Used tape from a connector cleaner, 4 m of 3.4 × 0.1 mm, is wound onto this reel in steps of 8 mm, clockwise as seen from above. The datum is the tape's mid-plane. The reel turns on a 3.0 mm axle under a stop at +3.7 mm, and ribs at −1.95 mm carry the roll from below; the well's radius is 14.5 mm. A pinion on the same axle turns 108° for each step and drives the reel by friction: its three sprung nibs reach 6.8 mm radius when free, stand between −1.3 and +2.4 mm, need 0.3 mm of squeeze, and are pushed in from below. The pinion's hub ends at +1.8 mm. A claw between +1.9 and +3.2 mm, at 13.5 to 14 mm radius, must hold the reel against a 3 N tape pull. Production is 100,000 a year.

The ribs already carry the underside of the roll, so one flange is enough. That lets the reel be moulded in ABS without side cores.

The drum's bore is set by the nibs: 6.8 less 0.3 mm of squeeze gives 6.5 mm radius. A 1 mm wall makes the drum 15 mm across. At 108° it could wind 7.5 × 1.88 = 14 mm, more than the 8 mm step, so the slack is always taken in and the friction drive slips for the rest. A lead-in at the drum's mouth lets the nibs slide in.

A full roll reaches 13.5 mm radius, which leaves 1 mm in the well.

The flange is 28 mm across and carries 60 saw teeth. One tooth is 6°, so the reel gives back at most 1.4 mm of tape on a full roll before the claw holds. The tape's end goes up through a slot in the flange and is melted into a bead.

The part in FreeCAD (millimetres):

```python
"""Take-up reel."""

from math import cos, radians, sin, tan

import FreeCAD as App
import Part
from FreeCAD import Vector

DRAFT = 0.6
PLAY = 0.1
CASE = 5.2
PLATE = 1.1
FLOOR = PLATE - CASE
TAKE_UP_R = 7.5
AXLE_D = 3
TAPE_W = 3.4
ROLL_REST = -TAPE_W / 2 - 0.25
ANCHOR_ANGLE, ANCHOR_W = 30, 0.9
GATE_ROOM = 0.4  # over each gate's vestige
DRUM_LEAD = 0.55
DRUM_WALL, FLANGE, FLANGE_T, REEL_TOP = 1, 1.9, 1.2, -FLOOR - GATE_ROOM - PLAY
HUB_R = AXLE_D / 2 + PLAY + DRUM_WALL
RATCHET_R, RATCHET_TEETH, RATCHET_DEPTH = 14, 60, 0.5

ORIGIN, Z_AXIS = Vector(0, 0, 0), Vector(0, 0, 1)


def polar(centre, r, angle):
    return centre[0] + r * cos(radians(angle)), centre[1] + r * sin(radians(angle))


def rise(run):
    return run * tan(radians(DRAFT))


def polygon_face(points):
    return Part.Face(Part.makePolygon(points + points[:1]))


def ratchet(r, teeth, depth):
    """Saw teeth that run free clockwise."""
    tooth = ((r, -0.2), (r, 0), (r - depth, 0))
    return [polar((0, 0), at, (k + lag) * 360 / teeth) for k in range(teeth) for at, lag in tooth]


def drum(drum_r, lead=0):
    """A drafted drum with its hub; lead widens its mouth."""
    bore, foot, roof = drum_r - DRUM_WALL, ROLL_REST + PLAY, REEL_TOP - DRUM_WALL
    section = [
        (drum_r - rise(FLANGE - foot), foot),
        (drum_r, FLANGE),
        (drum_r - rise(REEL_TOP - FLANGE), REEL_TOP),
        (HUB_R - DRUM_WALL, REEL_TOP),
        (HUB_R - DRUM_WALL, FLANGE),
        (HUB_R - rise(roof - FLANGE), FLANGE),
        (HUB_R, roof),
        (bore - rise(roof - foot), roof),
        (bore - rise(0.6), foot + 0.6),
        (bore + lead, foot),
    ]
    return polygon_face([Vector(x, 0, z) for x, z in section]).revolve(ORIGIN, Z_AXIS, 360)


drum_r = TAKE_UP_R
lead = DRUM_LEAD

# the ratchet flange, open inside the drum's wall, with the tape's anchor slot
teeth = ratchet(RATCHET_R, RATCHET_TEETH, RATCHET_DEPTH)
flange = polygon_face([Vector(x, y, FLANGE) for x, y in teeth]).extrude(Vector(0, 0, FLANGE_T))
opening = Part.makeCylinder(drum_r - DRUM_WALL / 2, FLANGE_T, Vector(0, 0, FLANGE))
slot_l = TAPE_W + 2 * PLAY
slot = Part.makeBox(ANCHOR_W, slot_l, FLANGE_T, Vector(drum_r + PLAY, -slot_l / 2, FLANGE))
slot = slot.rotated(ORIGIN, Z_AXIS, ANCHOR_ANGLE)
flange = flange.cut(opening).cut(slot)

result = flange.fuse(drum(drum_r, lead)).removeSplitter()
Part.show(result)
```
